- Front band above a light strip on a key machine. It hides the lamps' board, and a small storage box slides on top of it.
- Datum: x from the middle, y backward, z up from the bench.
- Below: a light strip with its top at z 268. Its front edge runs through (0, -44), (±62, -40) and (±100, -20), then turns back.
- Lamp board: top at z 265.6, to be held down at (±57, -21), where M3 screws come up from below and go on into posts for the lid. More screws, 3.5 mm tapping, come up at (±91, 0).
- Storage box: 82 mm wide at its rim and, with 1 degree of draft, 81.4 mm at the shelf; its front face is 122 mm wide. It stands from z 283 to 300 and comes out forward.
- Behind: the cutting head rises to z 277 from y -13 back, and its belt pulley passes z 283 from y -3 back.
- The lid's brow begins at z 300.
- No load but hands and the box's latch.
- 1,500 a year.

This is a lid for the lamps and a shelf for the box at once, so it is a shallow shell, 15 mm high and open below, moulded in ABS with 2.5 mm walls. The strip stands out 1 mm beyond it and stays visible from the side.

The shelf's height comes from the head, which rises to z 277. The underside lies at z 280.5 and clears it by 3.5 mm. The pulley goes higher, so the shelf ends about 3 mm in front of it, and two arms run back along the sides.

Posts under the shelf reach down to the lamp board and press it onto its spacers. The M3 screws run through them, so the same two screws hold board, mask and lid posts. Bosses at x ±91 take the tapping screws.

On top, two low guides leave 0.2 mm on each side of the storage box and keep it straight. They are set from its 81.4 mm at the shelf: set from the 82 mm of its rim they would leave 0.5 mm, and it could sit crooked. Sloped cheeks close the gaps beside it under the lid's brow. A slotted plate trims each end of the front.

CAD program (FreeCAD, mm):

```python
"""Mask."""

import math
import FreeCAD as App
import Part
from FreeCAD import Vector

WALL = 2.5  # of the large mouldings
COVE, RIB_ROOT = WALL / 2, 0.6  # radii of inside corners: between walls, and at the roots of ribs and bosses
DRAFT, SHUT_OFF = 1, 3  # degrees: of walls, and of edges where the halves of a mould meet
PILOT, BOSS = 2.8, 7  # for 3.5 tapping screws
BOARD = 1.6
HEAD_PLATE_Z, HEAD_PLATE, STRIP_HEIGHT = 256, 6, 6
STRIP_Z = HEAD_PLATE_Z + HEAD_PLATE
MASK_LOW, SHELF_Z, MASK_BACK, BROW_Z = STRIP_Z + STRIP_HEIGHT, 283, 30, 300
BAND = [(0, -46, 500), (62, -39), (99, -19, 6), (91, 110)]
BAND_TOP = [(0, -42, 500), (61, -35), (96, -16, 6), (88, 110)]
STUDS = [(-57, -21), (57, -21)]
MASK_SCREWS = [(-91, 0), (91, 0)]
LIGHT_SPACER = 2
BOX_HALF = 41


def outline(corners, z):
    """A closed wire at height z through corners (x, y) or (x, y, radius)."""
    points, bends, edges = [Vector(c[0], c[1], z) for c in corners], [], []
    for k, (corner, p) in enumerate(zip(corners, points)):
        a, b = (points[k - 1] - p).normalize(), (points[(k + 1) % len(points)] - p).normalize()
        radius, half = sum(corner[2:]), a.getAngle(b) / 2
        leg = radius / math.tan(half)
        middle = p + (a + b).normalize() * (radius / math.sin(half) - radius) if radius else None
        bends.append((p + a * leg, middle, p + b * leg))
    for (start, middle, end), following in zip(bends, bends[1:] + bends[:1]):
        if middle is not None:
            edges.append(Part.Arc(start, middle, end).toShape())
        edges.append(Part.LineSegment(end, following[0]).toShape())
    return Part.Wire(edges)


def inset(corners, by):
    """The same outline with every side moved inward."""
    points, moved = [Vector(c[0], c[1], 0) for c in corners], []
    turn = math.copysign(1, sum(a.cross(b).z for a, b in zip(points, points[1:] + points[:1])))
    for k, (corner, p) in enumerate(zip(corners, points)):
        a, b = (p - points[k - 1]).normalize(), (points[(k + 1) % len(points)] - p).normalize()
        q = p + Vector(-a.y - b.y, a.x + b.x, 0) * (turn * by / (1 + a.dot(b)))
        moved.append((q.x, q.y, *(max(r - by * math.copysign(1, turn * a.cross(b).z), 0.3) for r in corner[2:])))
    return moved


def both(half):
    """A whole outline from its right half."""
    return [*half, *((-c[0], *c[1:]) for c in reversed(half) if c[0])]


def oblong(a0, a1, b0, b1):
    return [(a0, b0), (a1, b0), (a1, b1), (a0, b1)]


def stack(*levels):
    """A ruled loft through levels (height, outline)."""
    return Part.makeLoft([outline(corners, z) for z, corners in levels], True, True)


def rise(length, draft=DRAFT):
    return abs(length) * math.tan(math.radians(draft))


def prism(start, end, corners, draft=DRAFT):
    """An outline drawn along z; with draft it narrows toward its end."""
    return stack((start, corners), (end, inset(corners, rise(end - start, draft))))


def post(start, end, at, d, draft):
    """A round post of diameter d at its end, which widens toward its start."""
    way = Vector(0, 0, end - start)
    return Part.makeCone(d / 2 + rise(way.Length, draft), d / 2, way.Length, Vector(at[0], at[1], start), way)


def cored(mouth, bottom, spots, d=PILOT - 0.2):
    """Holes that tapered pins of a mould leave, of diameter d at their bottom."""
    return [post(mouth, bottom, spot, d, 0.7) for spot in spots]


def mask_form(w):
    return stack(
        (MASK_LOW - 0.1 * bool(w), inset(both(BAND), w)),
        (MASK_LOW + 2 - w / 4, inset(both(BAND), w + 0.05)),
        (SHELF_Z - w, inset(both(BAND_TOP), w - w * 0.15)),
    )


def mask_trim():
    return prism(MASK_LOW - 1, SHELF_Z + 0.1, both([(0, 130), (130, 130), (130, MASK_BACK), (76, MASK_BACK), (76, -5.3, 6)])[1:], -SHUT_OFF)


board_top = STRIP_Z + LIGHT_SPACER + BOARD
box_side = BOX_HALF - rise(BROW_Z - SHELF_Z)  # at the shelf, toward which the storage box narrows

mask = mask_form(0)
plates, slots = [], []
for s in (-1, 1):  # plates at the ends of the band
    plates.append(stack(
        (MASK_LOW, [(s * 83, -28.6), (s * 95, -22.1), (s * 94, -20.3), (s * 82, -26.8)]),
        (SHELF_Z - 1, [(s * 86, -22.8), (s * 93, -19), (s * 92, -17.2), (s * 85, -21)]),
    ))
    for x, y in ((88.4, -23.6), (90.1, -22.7), (91.8, -21.8)):
        slot = prism(SHELF_Z, 275, oblong(-0.6, 0.6, -3, 1.3))
        slot.Placement = App.Placement(Vector(s * x, y, 0), App.Rotation(Vector(0, 0, 1), s * 28.5))
        slots.append(slot)
mask = mask.fuse(plates).removeSplitter()
mask = mask.cut(slots)
mask = mask.cut(mask_form(WALL))

# the corner between the underside of the shelf and the walls
ceiling = SHELF_Z - WALL
mask = mask.makeFillet(COVE, [e for e in mask.Edges if e.BoundBox.ZMin > ceiling - 0.1 and e.BoundBox.ZMax < ceiling + 0.1])
mask = mask.cut(mask_trim())

added = []
for s in (-1, 1):  # cheeks beside the storage box, and its guides
    cheek = prism(SHELF_Z - 1, BROW_Z, [(s * 62, -28), (s * 88, -12), (s * 86.7, -9.9), (s * 62, -25.1)])
    side = [(s * 50, 270), (s * 95, 270), (s * 95, BROW_Z - 8), (s * 50, BROW_Z + 3), (s * 50, 270)]
    profile = Part.Face(Part.makePolygon([Vector(x, -40, z) for x, z in side]))
    added.append(cheek.common(profile.extrude(Vector(0, 40, 0))))
    added.append(prism(SHELF_Z - 1, SHELF_Z + 5, oblong(*sorted((s * (box_side + 0.2), s * (box_side + 2))), -24, -7)))
for low, spots, d in ((board_top, STUDS, 6.5), (MASK_LOW, MASK_SCREWS, BOSS)):
    added += [post(SHELF_Z - 1, low, spot, d, DRAFT) for spot in spots]
mask = mask.fuse(added).removeSplitter()

roots = []  # of the cheeks and the studs' posts
for e in mask.Edges:
    c = e.CenterOfMass
    of_cheek = abs(c.z - SHELF_Z) < 0.01 and 70 < abs(c.x) < 80 and -22 < c.y < -15 and e.Length > 5
    of_stud = any((c - Vector(x, y, ceiling)).Length < 0.1 for x, y in STUDS)
    if of_cheek or of_stud:
        roots.append(e)
mask = mask.makeFillet(RIB_ROOT, roots)

mask = mask.cut(cored(board_top, SHELF_Z, STUDS, 3.2))
mask = mask.cut(cored(MASK_LOW, MASK_LOW + 13, MASK_SCREWS))

result = mask
Part.show(result)
```
